Please design the piece that makes a motor's cooling air go through the fan instead of round it. Air comes from the rear, past the windings, and the fan throws it outward.

Datum: the housing's front face, on the motor axis, rearward positive.

- The housing is a barrel-sided square inside, 104 mm across the flats at the front and 103 mm at 14 mm.
- Eight ribs in it have their front edges at 14 mm.
- The bearing plate's lip ends at 3 mm once the motor is closed.
- Screw bosses, 15.1 mm square with 3.5 mm corners, fill the housing's corners, centred 45 mm from the axis both ways.
- The 90 mm fan's blades end at 10 mm.
- The windings begin at 29 mm.
- At assembly the 54 mm rotor passes through from the front.

The air is warm and a little dusty, and live windings are near. Quantity: 8,000 a year.

The lip at 3 mm and the ribs at 14 mm leave an 11 mm space, so the baffle is a shallow cup that all but fills it and is trapped there without screws. Its skirt starts at 3.3 mm, which leaves 0.3 mm of play. A cup the full 11 mm long would have none: if baffle, ribs or lip came out 0.1 mm over, it could hold the bearing plate off the housing. The play takes up 0.1 mm on all three at once. The skirt clears the housing by 0.2 to 0.33 mm, and its corners are notched round the screw bosses.

The cup's floor is 2 mm thick and starts at 12 mm, 2 mm behind the blades, or 1.7 mm if the baffle sits forward against the lip. That small gap limits the air that slips back.

The eye is a funnel reaching back to 22 mm, still 7 mm short of the windings. It opens from 59.9 mm at its lip to 62 mm at the fan, so the 54 mm rotor passes with about 3 mm to spare all round.

Flame-retardant PA6-GF30 suits the heat and the live parts. It is injection moulded, with walls of about 2 mm and draft on skirt and funnel.

The model, in CadQuery:

```python
"""Baffle."""

from math import cos, radians, sin, tan
import cadquery as cq

HALF = 55
CORNER = 41
LIP = 3
PLAY = 0.3  # between lip and ribs, so that the bearing plate closes on the housing
WAIST = 179
WAIST_HALF = 48.6
WALL = 3
BAFFLE_END = 14
EYE_D, EYE_L = 62, 8  # the baffle's funnel


def polar(r, angle):
    return r * cos(radians(angle)), r * sin(radians(angle))


def post(d, z0, z1, draft=0):
    """A boss or hole, d across at z0, that narrows toward z1 by its draft."""
    r = d / 2
    r1 = r - abs(z1 - z0) * tan(radians(draft))
    return (
        cq.Workplane("XZ")
        .polyline([(0, z0), (r, z0), (r1, z1), (0, z1)])
        .close()
        .revolve(360, (0, 0, 0), (0, 1, 0))
    )


def pad(w, h, z0, z1, draft, r):
    """A block or pocket, w by h at z0 with corners r, that narrows toward z1 by its draft."""
    less = 2 * abs(z1 - z0) * tan(radians(draft))
    start = cq.Sketch().rect(w, h).vertices().fillet(r)
    end = cq.Sketch().rect(w - less, h - less).vertices().fillet(r)
    return (
        cq.Workplane("XY", origin=(0, 0, z0))
        .placeSketch(start, end.moved(cq.Location(cq.Vector(0, 0, z1 - z0))))
        .loft(ruled=True)
    )


def outline(half, z, swell=(1.09, 1.13)):
    """The motor's section: a barrel-sided square with a bead at each corner."""
    crease, corner = (half * k for k in swell)
    line = cq.Workplane("XY", origin=(0, 0, z)).moveTo(*polar(crease, -37))
    for a in range(0, 360, 90):
        line = line.threePointArc(polar(half, a), polar(crease, a + 37))
        line = line.threePointArc(polar(corner, a + 45), polar(crease, a + 53))
    return line.close().val()


def barrel(*rows):
    """A body through outlines, each a row of (half width, z)."""
    return cq.Workplane(obj=cq.Solid.makeLoft([outline(*row) for row in rows], True))


def housing_half(z):
    return HALF - (HALF - WAIST_HALF) * z / WAIST


half = housing_half(BAFFLE_END) - WALL - 0.2
corner_pad = pad(16, 16, LIP, BAFFLE_END, -1, 4).val()
corner_pads = (
    cq.Workplane("XY")
    .rarray(2 * (CORNER + 4), 2 * (CORNER + 4), 2, 2)
    .eachpoint(lambda loc: corner_pad.moved(loc))
)

result = (
    barrel((half + 0.25, LIP + PLAY), (half, BAFFLE_END))
    .cut(barrel((half - 1.75, LIP + PLAY), (half - 2, BAFFLE_END - 2)))
    .union(post(EYE_D + 4, BAFFLE_END, BAFFLE_END + EYE_L, 8))
    .cut(post(EYE_D, BAFFLE_END - 2, BAFFLE_END + EYE_L, 6))
    .cut(corner_pads)
)
```
